This cage spaces the lock balls of a prosthetic hand's quick-disconnect wrist. 1,500 are needed a year. Heights are from the underside of the locking ring below it.

- Holds twenty 3 mm balls, evenly spaced on a 33.1 mm circle at height 6.4 mm. They are loaded from above and must not fall outward.
- The balls stand 0.45 mm out of a 35.2 mm plug, into the forearm's groove.
- The locking ring is 3 mm thick and 30 mm across, with ten tabs 5.6 mm wide that reach 32.6 mm. Seen from above, the nearest ball lies 6 degrees clockwise of each tab. The ring turns the cage by 9 degrees either way; there the balls must sink 0.65 mm into flutes of the race, which frees the wrist from the forearm.
- Inside, a fixed steel race with a 31.2 mm lip takes all the pull of the hand.
- A fixed ring closes the space above, at height 8.2 mm.
- Works in lithium grease, under a glove.

The race takes the pull, so the cage only has to push greased balls round. Acetal slides well and can be moulded with all twenty windows at once.

Each window is 3.2 mm wide and open at the top, so the balls drop in. Outside the ball circle its sides close at 18°. At the 35.2 mm outside the mouth is about 2.5 mm, so a 3 mm ball shows but cannot leave. At the bore, 1.7 mm of web remains between windows.

The 31.5 mm bore clears the race's lip by 0.15 mm all round. Ten pockets, 5.9 mm wide, take the ring's tabs and spread the turning force. The top ends at 8.0 mm, which leaves 0.2 mm under the closing ring.

The mould parts at 4.2 mm outside and at the 3 mm shoulder inside, with 1° of draft both ways. The sides of the windows and pockets have no draft, but they are straight for only 1.6 and 2.6 mm, and acetal slides off that. Below the outer seam the cage is 0.1 mm smaller all round.

CAD program (build123d, mm):

```python
"""Ball cage."""

import math
from build123d import *

FLOAT = 0.1  # the gaps to the neighbours are multiples of this
LEAD = 0.3  # lead-in chamfer
DRAFT = 1
FOOT_T, FOOT_ROOT_D, FOOT_D, FOOT_TABS, FOOT_TAB_W = 3, 30, 32.6, 10, 5.6
CAGE_D, CAGE_BOTTOM, CAGE_SEAM, CAGE_SEAM_STEP, CAGE_TOP, CAGE_LUG_H = 35.2, 1, 4.2, 0.1, 8.2, 0.6
BALL_D, BALLS, BALL_CIRCLE, BALL_Z, BALL_PHASE = 3, 20, 33.1, 6.4, 12
RACE_LIP_D = 31.2


def section(*corners):
    """Half the section of a round piece, from corners (diameter, z) or (diameter, z, chamfer)."""
    spots, points = [Vector(c[0] / 2, 0, c[1]) for c in corners], []
    for k, (spot, corner) in enumerate(zip(spots, corners)):
        sides = (spots[k - 1], spots[(k + 1) % len(spots)])
        points += [spot + (side - spot).normalized() * corner[2] for side in sides] if len(corner) > 2 and corner[2] else [spot]
    return Face(Wire.make_polygon(points))


LEAN = math.tan(math.radians(DRAFT))


def ball_window(width):
    with BuildPart() as part:
        with BuildSketch(Plane.YZ):
            with Locations((0, width / 2)):
                SlotCenterToCenter(width, width, rotation=90)
        extrude(amount=-width)
        with BuildSketch(Plane.YZ):
            with Locations((0, width / 2)):
                SlotCenterToCenter(width, width, rotation=90)
        extrude(amount=width / 2, taper=18)
    return part.part


seat, bore, lug_z, top, window = FOOT_ROOT_D + 3 * FLOAT, RACE_LIP_D + 3 * FLOAT, CAGE_BOTTOM - CAGE_LUG_H, CAGE_TOP - 2 * FLOAT, BALL_D + 0.2
lower = CAGE_D - 2 * CAGE_SEAM_STEP
with BuildPart() as part:
    revolve(section((seat + 2 * LEAN * FOOT_T, lug_z), (FOOT_D, lug_z), (FOOT_D, CAGE_BOTTOM), (lower - 2 * LEAN * (CAGE_SEAM - CAGE_BOTTOM), CAGE_BOTTOM, LEAD), (lower, CAGE_SEAM), (CAGE_D, CAGE_SEAM),
                    (CAGE_D - 2 * LEAN * (CAGE_TOP - CAGE_SEAM), top), (bore + 2 * LEAN * (top - FOOT_T), top), (bore, FOOT_T), (seat, FOOT_T)), Axis.Z)
    with BuildSketch():
        with PolarLocations(FOOT_ROOT_D / 2, FOOT_TABS, start_angle=90):
            Rectangle(FOOT_TAB_W, FOOT_TAB_W + 3 * FLOAT)
        Circle(FOOT_D / 2 + FLOAT, mode=Mode.INTERSECT)
    extrude(amount=FOOT_T, mode=Mode.SUBTRACT)
    # windows, open upward, that close over the balls at the outside
    with Locations((0, 0, BALL_Z)), PolarLocations(BALL_CIRCLE / 2, BALLS, start_angle=BALL_PHASE):
        add(ball_window(window), mode=Mode.SUBTRACT)

result = part.part
```
